This is the rear of a survey aircraft's body, which stands on its fins. Heights are from the ground, along the body's axis.

- Top, at 301: outside diameter 124. The next section has a bore of 120, 9 deep, with a wedge-shaped key on the belly side, 5 wide at its foot at 305. A bulkhead 115.4 across and 3 thick sits there. A latch stands on it; its two 2.2 mm tapping screws pass through the bulkhead down to 296.5, 8.5 either side of the middle and 49 from the axis toward the back.
- Bottom, at 67: 47 across. A motor cup, 44 across, enters from below, fills 81 to 91.5 and pushes up with 22 N. Its two M3 threads lie at 87.5, 45° either side of the belly's middle.
- Three fins at 120°, one of them on the back: seams 66 from the axis, heights 98 to 284 on the back fin, and 131 to 284 on the side fins, which have a ruddervator below that. Each has a 6 mm tube and a 4 mm pin, 22 and 86 ahead of a line that falls outward at 25.5° from 194. A lead enters each, 63 ahead of that line. The ruddervators turn on the line, 25° each way; their inner edges run from 99 along it to a point 77 along and 60 behind it. Landing puts 200 N up on each fin, at radius 298.
- Wing roots: seams 99 out. A 2 mm hinge wire enters each, on a line rising at 15.5° from 224.5, in a plane that starts 2 from the axis toward the back and leans 4° to the back. An elevon turns on each wire, 25° to the back and 20° to the belly; its inner edge runs from 84 along the line to a point 39.5 along and 101 behind it.
- A range sensor, 16 × 8 and 10 high, stands inside the belly at 263, 46.5 from the axis, and looks down.

Rain, -20 to 45 °C. 60 a year.

The landing sets the structure. Each leg bends its fin's seam with 200 N × 232 mm = 46 N m, which a thin shell can't take alone. I turn it into two forces of about 300 N, some 155 mm apart. A ring 2.5 mm thick, with a 34 mm bore, ties the three trailing edges together at height 124. Knees 4 mm thick lead the leading edges up into the bulkhead.

Most of the rest is a 1 mm shell with one thin frame. Sintered PA12 gives shell, blended roots, ring, knees and sockets in one piece, with no mould.

The top ends in a spigot of 119.8 mm, with an inner flange that carries the bulkhead. The motor cup slides into a 44.3 mm bore and thrusts against a ledge, so its two screws carry no thrust. The sockets for tubes and pins have 0.1 mm all round for glue. Each hinge wire gets a blind 2.3 mm hole with a funnel at its mouth.

The model, in CadQuery:

```python
"""Tail section."""

import math
import cadquery as cq

HULL = [(67, 23.5), (100, 26.5), (160, 33.5), (220, 44), (280, 57.5), (340, 70), (400, 78), (470, 81.5), (520, 80), (576, 75.5), (636, 67.5), (696, 56.5), (743, 46.5)]
TAIL_Z = HULL[0][0]
CONE_Z = HULL[-1][0]
WALL = 1.0
BOND = 0.1  # glue line of sintered pieces
AFT_JOINT = 301
LAP = 9
LAP_WALL = 2
FRAMES, FRAME_T, FRAME_DEPTH = (190, 353, 395, 432, 464, 538, 630, 703), 1, 5  # rings that stiffen the shell
FIN_FRAME_Z, FIN_FRAME_T, FIN_FRAME_BORE = 124, 2.5, 34  # the deep ring that ties the fins' trailing edges together in a landing
KNEE_T, KNEE_R, KNEE_Z = 4, (46, 54), 262  # a knee leads each fin's leading edge into the rear bulkhead; its inner edge at top and foot
LATCH_Y = -49
LATCH_SCREW_X = 8.5
LATCH_FLANGE = 2
LATCH_PILOT = 1.7
PLY = 3
CLEAR_M3 = 3.4
DIHEDRAL, WING_Y = 4, -2
ROOT_X, TIP_X = 99, 868  # the panel's seams
LEAD_Z, LEAD_SWEEP, HINGE_Z, HINGE_SWEEP = 413, 14.8, 224.5, 15.5  # both lines at x = 0, swept forward
ROOT_FOIL, TIP_FOIL, CAMBER = (34, 0.64), (22, 0.84), 3  # thickness, and the hinge's share of the chord
EDGE = 1.0  # trailing edges
ROOT_TRAIL = [(16, 71), (22, 76), (27, 88), (31, 103), (36, 115), (43, 125), (52, 132.5), (64, 138.5), (82, 143.5), (100, 148.5)]  # x, z
FLARE, FLARE_REACH = 4, 7  # the blend of wing and fins into the fuselage
LIP = 5.2
ELEVON_ROWS = [(20, 100), (310, 100), (910, 29)]  # u, chord
ELEVON_ROOT = [(84, 0), (39.5, -101)]
ELEVON_ROOT_GAP = 5
HINGE_FLOAT = 2
WIRE_HOLE = 2.3
ELEVON_WIRE_U = (66, 913)
WIRE_FLOORS = (ELEVON_WIRE_U[0] - HINGE_FLOAT, ELEVON_WIRE_U[1] + HINGE_FLOAT)  # its blind holes end here, so that the cold wing can shrink along it
FUNNEL_D = 5.5
FUNNEL_L = 2.5
TAIL_MOTOR_Z = 81
TAIL_MOUNT_D = 44
TAIL_MOUNT_H = 10.5
TAIL_SCREW_H, TAIL_SCREW_R, TAIL_SCREW_ANGLES = 6.5, 24, (45, 135)  # two screws on the belly side hold the tail drive
FIN_ANGLES = {1: 30, -1: 150, 0: 270}
FIN_ROWS = [(66, 284, 19), (95, 266, 18.2), (124, 248, 17.3), (153, 230, 16.5), (182, 212, 15.6), (211, 194, 14.8), (236, 178.5, 14), (256, 166, 13.5), (272, 154, 13.2), (284, 141, 13), (293, 125, 12), (299, 107, 10.3), (302.5, 89, 7.5), (304.5, 70, 4)]
FIN_ROOT = FIN_ROWS[0][0]  # the fin's seam
FIN_TRAIL_Z, FIN_TRAIL_SWEEP, FIN_HINGE_Z, FIN_HINGE_SWEEP = 122.5, 20, 194, 25.5
RUDDER_TIP_X = 254
RUDDER_GAP = 2
RUDDER_ROOT = [(99, 0), (77, -60)]  # its inner edge in u, v, raked to clear the lowered elevon
FIN_SPAR, FIN_PIN = (6, 22, 30, 262), (4, 86, 14, 56)  # diameter, v, from u, to u
LINK = 46
SERVO_LEAD_V = LINK + 17
RANGER_Z = 262
SCOOP = (22, 11, 40)


def sin(a):
    return math.sin(math.radians(a))


def cos(a):
    return math.cos(math.radians(a))


def tan(a):
    return math.tan(math.radians(a))


def curve(rows, x):
    """The value at x on a smooth curve through rows of (x, value)."""
    def slope(k):
        a, b = rows[max(k - 1, 0)], rows[min(k + 1, len(rows) - 1)]
        return (b[1] - a[1]) / (b[0] - a[0])
    k = min(max(sum(r[0] <= x for r in rows) - 1, 0), len(rows) - 2)
    h = rows[k + 1][0] - rows[k][0]
    t = (x - rows[k][0]) / h
    return (1 + 2 * t) * (1 - t) ** 2 * rows[k][1] + t * (1 - t) ** 2 * h * slope(k) + t * t * (3 - 2 * t) * rows[k + 1][1] + t * t * (t - 1) * h * slope(k + 1)


def block(x0, x1, y0, y1, z0, z1):
    return cq.Solid.makeBox(abs(x1 - x0), abs(y1 - y0), abs(z1 - z0), cq.Vector(min(x0, x1), min(y0, y1), min(z0, z1)))


def rod(d, a, b):
    way = cq.Vector(*b) - cq.Vector(*a)
    return cq.Solid.makeCylinder(d / 2, way.Length, cq.Vector(*a), way)


def prism(points, z0=-40, z1=40, plane="XY"):
    return cq.Workplane(plane).workplane(offset=z0).polyline(points).close().extrude(z1 - z0).val()


def layer(z0, z1):
    return block(-400, 400, -400, 400, z0, z1)


def group(shapes):
    """Several shapes on one workplane, to be joined or cut together."""
    return cq.Workplane().newObject(shapes)


HANDS = (1, -1)
SWEPT = cq.Location((0, HINGE_Z, 0), (0, 0, 1), HINGE_SWEEP)
FIN_SWEPT = cq.Location((0, FIN_HINGE_Z, 0), (0, 0, 1), -FIN_HINGE_SWEEP)
WING = cq.Location(cq.Plane((0, WING_Y, 0), (cos(DIHEDRAL), -sin(DIHEDRAL), 0), (-sin(DIHEDRAL), -cos(DIHEDRAL), 0)))  # the right wing
FIN = {h: cq.Location(cq.Plane((0, 0, 0), (cos(a), sin(a), 0), (sin(a), -cos(a), 0))) for h, a in FIN_ANGLES.items()}
HINGE = WING * SWEPT
FIN_HINGE = {h: FIN[h] * FIN_SWEPT for h in FIN}


def radius(z):
    return curve(HULL, z)


def hull(inset=0.0):
    """The spindle of the fuselage, or what lies inset inside it. It runs on past both ends."""
    heights = [TAIL_Z - 4 + (CONE_Z - TAIL_Z + 8) * k / 18 for k in range(19)]
    points = [(radius(z) - inset * math.hypot(1, (radius(z + 1) - radius(z - 1)) / 2), z) for z in heights]
    return (
        cq.Workplane("YZ")
        .spline(points)
        .lineTo(0, heights[-1])
        .lineTo(0, heights[0])
        .close()
        .revolve(360, (0, 0, 0), (0, 1, 0))
        .val()
    )


def naca(t):
    """Half the thickness of a four-digit NACA section of unit thickness, at t of its chord."""
    return 5 * (0.2969 * math.sqrt(t) - 0.126 * t - 0.3516 * t ** 2 + 0.2843 * t ** 3 - 0.1036 * t ** 4)


def crowded(count):
    """Shares of a chord, close together at the nose."""
    return [1 - cos(90 * k / count) for k in range(count + 1)]


def aerofoil(x, stations, inset=0.0, swell=None):
    """Points round the section at x, from stations of (y, half thickness, camber), moved in by inset and out by swell."""
    line = [cq.Vector(x, y, c + h) for y, h, c in stations[::-1]] + [cq.Vector(x, y, c - h) for y, h, c in stations[1:]]
    points = []
    for k, p in enumerate(line):
        a, b = line[max(k - 1, 0)], line[min(k + 1, len(line) - 1)]
        way = ((p - a).normalized() if k else cq.Vector()) + ((b - p).normalized() if k < len(line) - 1 else cq.Vector())
        out = cq.Vector(0, -way.z, way.y).normalized()
        points.append(p + out * ((swell(p, out) if swell else 0) - inset))
    return points


def skinned(sections):
    """The solid through sections of aerofoil points."""
    wires = [cq.Wire.assembleEdges([cq.Edge.makeSpline(p, parameters=list(range(len(p)))), cq.Edge.makeLine(p[-1], p[0])]) for p in sections]
    return cq.Solid.makeLoft(wires)


def wing_half(x, s):
    """Half the wing's thickness at s of the way from leading edge to hinge."""
    k = (x - ROOT_X) / (TIP_X - ROOT_X)
    return (1 - k) * ROOT_FOIL[0] * naca(s * ROOT_FOIL[1]) + k * TIP_FOIL[0] * naca(s * TIP_FOIL[1])


def wing_stations(x, trail, aft=4):
    """From the leading edge to the hinge line, and on to the trailing edge."""
    lead, hinge = LEAD_Z + x * tan(LEAD_SWEEP), HINGE_Z + x * tan(HINGE_SWEEP)
    front = [(lead + s * (hinge - lead), wing_half(x, s), CAMBER * 6.75 * s * (1 - s) ** 2) for s in crowded(12)]
    return front + [(hinge + (trail - hinge) * k / aft, front[-1][1] + (EDGE / 2 - front[-1][1]) * k / aft, 0) for k in range(1, aft + 1)]


def fin_stations(x, lead, thickness, end=1.0):
    trail = FIN_TRAIL_Z - x * tan(FIN_TRAIL_SWEEP)
    return [(lead + (trail - lead) * t * end, thickness * naca(t * end) + EDGE / 2 * t * end, 0) for t in crowded(12)]


def fin_row(x):
    """Leading edge and thickness on the straight part of a fin, run on inward."""
    a, b = FIN_ROWS[0], FIN_ROWS[6]
    return [p + (q - p) * (x - a[0]) / (b[0] - a[0]) for p, q in zip(a[1:], b[1:])]


def blend(place, x, seam, trail, chord, nose, sunk):
    """How far a root's section swells toward the fuselage: nothing at the panel's seam or at the trailing edge."""
    def swell(p, out):
        qx, qy, qz = (place * cq.Location(p)).toTuple()[0]
        gap = math.hypot(qx, qy) - radius(qz) + sunk
        ahead = max(out.y, 0) ** 2  # the blend is fullest round the leading edge
        fading = math.tanh((seam - sunk - x) / 9) * math.tanh(4 * (p.y - trail) / chord)
        return FLARE * (1 + nose * ahead) * (1 - math.tanh(gap / (FLARE_REACH + 1.5 * nose * ahead))) * fading - 0.3 * sunk * ahead
    return swell


def wing_root(inset=0.0):
    """The right wing's blended root on the fuselage, or the room in it."""
    sections = []
    for k in range(14):
        x = 19 + (ROOT_X - 2 * inset - 19) * k / 13
        trail = curve(ROOT_TRAIL, x)
        stations = wing_stations(x, trail)
        sections.append(aerofoil(x, stations[:-1] if inset else stations, inset, blend(WING, x, ROOT_X, trail, 300, 4, 1.5 * inset)))
    return skinned(sections)


def fin_root(inset=0.0):
    sections = []
    for k in range(8):
        x = 21 + (FIN_ROOT - 1.5 * inset - 21) * k / 7
        lead, thickness = fin_row(x)
        stations = fin_stations(x, lead, thickness, 0.84 if inset else 1)
        sections.append(aerofoil(x, stations, inset, blend(FIN[0], x, FIN_ROOT, FIN_TRAIL_Z - x * tan(FIN_TRAIL_SWEEP), 400, 0, 1.5 * inset)))
    return skinned(sections)


def both(shape, place=cq.Location()):
    """A right-hand feature, placed, and its mirror image on the left."""
    return [shape.moved(place), shape.moved(place).mirror("YZ")]


def elevon_row(u):
    (u0, c0), (u1, c1) = ELEVON_ROWS[:2] if u <= ELEVON_ROWS[1][0] else ELEVON_ROWS[1:]
    return u, wing_half(u * cos(HINGE_SWEEP), 1) - 0.4, c0 + (c1 - c0) * (u - u0) / (u1 - u0)


def cove(row, u0, u1, lip, gap):
    """The room that a control surface's nose turns in, and all that lies behind the lip."""
    nose = cq.Solid.makeCone(row(u0)[1] + gap, row(u1)[1] + gap, u1 - u0, cq.Vector(u0, 0, 0), cq.Vector(1, 0, 0))
    return nose.fuse(block(u0, u1, -140, lip, -30, 30)).clean()


def funnel(u, way):
    """The lead-in to a hole for a hinge wire: its mouth lies at u, and it narrows outboard (1) or inboard (-1)."""
    return cq.Solid.makeCone(FUNNEL_D / 2, WIRE_HOLE / 2 - 0.1, FUNNEL_L, cq.Vector(u, 0, 0), cq.Vector(way, 0, 0))


def seat_radius(z):
    """The round lap at a joint between two sections."""
    return round(min(radius(z), radius(z + LAP)) - 2.2, 1)


def spigot(z):
    """A flange under the joint at z, which carries a bulkhead, and the ring that the next section slides over."""
    r = seat_radius(z)
    return (
        cq.Workplane("XZ")
        .polyline([(r - 6, z - 1.2), (radius(z - 4) - WALL / 2, z - 4), (radius(z) - WALL / 2, z), (r, z), (r, z + LAP - 0.5), (r - 0.4, z + LAP), (r - LAP_WALL, z + LAP), (r - LAP_WALL, z), (r - 6, z)])
        .close()
        .revolve(360, (0, 0, 0), (0, 1, 0))
        .val()
    )


def clocking_key(z, grown=0.0):
    """A wedge in the socket at z, on the belly side, which enters a notch in the spigot and clocks the two sections"""
    r = seat_radius(z)
    return prism([(-2.5 - grown, z + 4 - grown), (2.5 + grown, z + 4 - grown), (4 + grown, z + LAP + 2), (-4 - grown, z + LAP + 2)], -r - 1, LAP_WALL - r + 10 * grown, "XZ")


def scoop(z, way, grown=0.0):
    """A ramp sunk in the belly, deepest at z; way is 1 if it runs out toward the nose."""
    width, depth, length = SCOOP
    return prism([(radius(z) - depth - grown, z - way * grown), (radius(z + way * length) + 0.3 - grown, z + way * length), (100, z + way * length), (100, z - way * grown)], -width / 2 - grown, width / 2 + grown, "YZ")


def frames(z0, z1):
    """The rings inside the shell between two heights."""
    return [hull(WALL / 2).intersect(layer(z - FRAME_T / 2, z + FRAME_T / 2)).cut(hull(FRAME_DEPTH)) for z in FRAMES if z0 < z < z1]


def elevon_bay(grown=0.0):
    """What lies outboard of the elevon's inner edge."""
    (u0, v0), (u1, v1) = ELEVON_ROOT
    return prism([(u0 - ELEVON_ROOT_GAP - grown, 20), (u0 - ELEVON_ROOT_GAP - grown, v0), (u1 - 1.5 - grown, v1), (u1 - 1.5 - grown, v1 - 20), (150, v1 - 20), (150, 20)])


def rudder_bay(root=RUDDER_GAP, tip=RUDDER_GAP / 2):
    """What lies between a ruddervator's ends, along its hinge line, with so much more at each end."""
    (u0, v0), (u1, v1) = RUDDER_ROOT
    outboard = prism([(u0 - root, 30), (u0 - root, v0), (u1 - root, v1), (u1 - root, v1 - 20), (400, v1 - 20), (400, 30)])
    return outboard.intersect(block(0, RUDDER_TIP_X + tip, 0, 300, -45, 45).moved(FIN_SWEPT.inverse))


def fin_rod(spec, grown=0.0, past=0.0):
    d, v, u0, u1 = spec
    return rod(d + 2 * grown, (u0 - past, v, 0), (u1 + past, v, 0))


FIN_LEADS = (32, SERVO_LEAD_V)  # v of the holes through a fin's root and ribs, for the powder and for the lead


def fin_lead_holes():
    return [rod(7, (u, v, 0), (u + 16, v, 0)) for v in FIN_LEADS for u in [(FIN_ROOT - v * sin(FIN_HINGE_SWEEP)) / cos(FIN_HINGE_SWEEP) - 8]]


LATCH_FOOT = AFT_JOINT + PLY  # the latch stands on the rear bulkhead
LATCH_SEATS = [cq.Location((h * LATCH_SCREW_X, LATCH_Y, LATCH_FOOT + LATCH_FLANGE)) for h in HANDS]
TAIL_SEATS = [cq.Location((0, 0, 0), (0, 0, 1), a) * cq.Location((TAIL_SCREW_R, 0, TAIL_MOTOR_Z + TAIL_SCREW_H), (0, 1, 0), 90) for a in TAIL_SCREW_ANGLES]

root_room = (
    cq.Workplane(obj=wing_root(WALL).moved(WING))
    .cut(elevon_bay(1.2).intersect(cove(elevon_row, 10, 140, LIP + 1.2, 2)).moved(HINGE))
    .cut(rod(FUNNEL_D + 2, (WIRE_FLOORS[0] - 1.5, 0, 0), (90, 0, 0)).moved(HINGE))
    .cut(layer(AFT_JOINT - 1.2, AFT_JOINT + 1))  # a rib for the bond
)
fin_room = (
    cq.Workplane(obj=fin_root(WALL).moved(FIN[1]))
    .cut(rudder_bay(RUDDER_GAP + 1.3).intersect(block(0, 200, -100, 0, -20, 20)).moved(FIN_HINGE[1]))
)
knee = prism([(KNEE_R[1], KNEE_Z), (FIN_ROOT, KNEE_Z), (FIN_ROOT, AFT_JOINT + 1), (KNEE_R[0], AFT_JOINT + 1)], -KNEE_T / 2, KNEE_T / 2)
room = (
    cq.Workplane(obj=hull(WALL))
    .union(group(both(root_room.val())))
    .union(group([fin_root(WALL).moved(FIN[0]), *both(fin_room.val())]))
    .cut(group([fin_rod(spec, 1.5, 2).moved(FIN_HINGE[h]) for h in FIN for spec in (FIN_SPAR, FIN_PIN)]))
    .cut(group([layer(TAIL_MOTOR_Z, TAIL_MOTOR_Z + TAIL_MOUNT_H + 2), scoop(RANGER_Z, -1, WALL), *frames(TAIL_Z, AFT_JOINT)]))
    .cut(layer(FIN_FRAME_Z, FIN_FRAME_Z + FIN_FRAME_T).cut(rod(FIN_FRAME_BORE, (0, 0, TAIL_Z), (0, 0, AFT_JOINT))))
    .cut(group([knee.moved(FIN[h]) for h in FIN]))
)

fin = fin_root()
wire_hole = rod(WIRE_HOLE, (WIRE_FLOORS[0], 0, 0), (90, 0, 0)).fuse(funnel(ELEVON_ROOT[0][0] - ELEVON_ROOT_GAP + 0.1, -1))
section = (
    cq.Workplane(obj=hull())
    .union(group(both(wing_root(), WING)))
    .union(group([fin.moved(FIN[h]) for h in FIN]))
    .intersect(layer(TAIL_Z, AFT_JOINT))
    .cut(room)
    .union(group([spigot(AFT_JOINT).cut(clocking_key(AFT_JOINT, BOND / 2))]))
    .union(group([hull(WALL / 2).intersect(block(-LATCH_SCREW_X - 3, LATCH_SCREW_X + 3, LATCH_Y + 3, -90, AFT_JOINT - 7, AFT_JOINT))]))  # it takes the latch's screws
    .cut(group([rod(LATCH_PILOT, (0, 0, 0), (0, 0, -15)).moved(seat) for seat in LATCH_SEATS]))
    .cut(group(both(elevon_bay().intersect(cove(elevon_row, 12, 138, LIP, 0.8)), HINGE)))
    .cut(group(both(rudder_bay().intersect(block(0, 200, -100, -1, -11, 11)), FIN_HINGE[1])))
    .cut(group(both(wire_hole, HINGE)))
    .cut(group([hole.moved(FIN_HINGE[h]) for h in FIN for hole in (fin_rod(FIN_SPAR, BOND, 0.5), fin_rod(FIN_PIN, BOND, 0.5), *fin_lead_holes())]))
    .cut(rod(TAIL_MOUNT_D + 0.3, (0, 0, TAIL_Z), (0, 0, TAIL_MOTOR_Z + TAIL_MOUNT_H)))  # the mount thrusts against this ledge
    .cut(rod(TAIL_MOUNT_D - 5, (0, 0, TAIL_Z), (0, 0, TAIL_MOTOR_Z + TAIL_MOUNT_H + 5)))
    .cut(group([rod(d, (0, 0, z), (0, 0, 5)).moved(seat) for d, z in ((CLEAR_M3, -5), (6.4, 0)) for seat in TAIL_SEATS]))
    .cut(scoop(RANGER_Z, -1))  # the range sensor looks tailward from here
    .cut(block(-7, 7, radius(RANGER_Z) - SCOOP[1] + 1.5, radius(RANGER_Z) - 4, RANGER_Z - 1, RANGER_Z + 2))
)

result = section
```
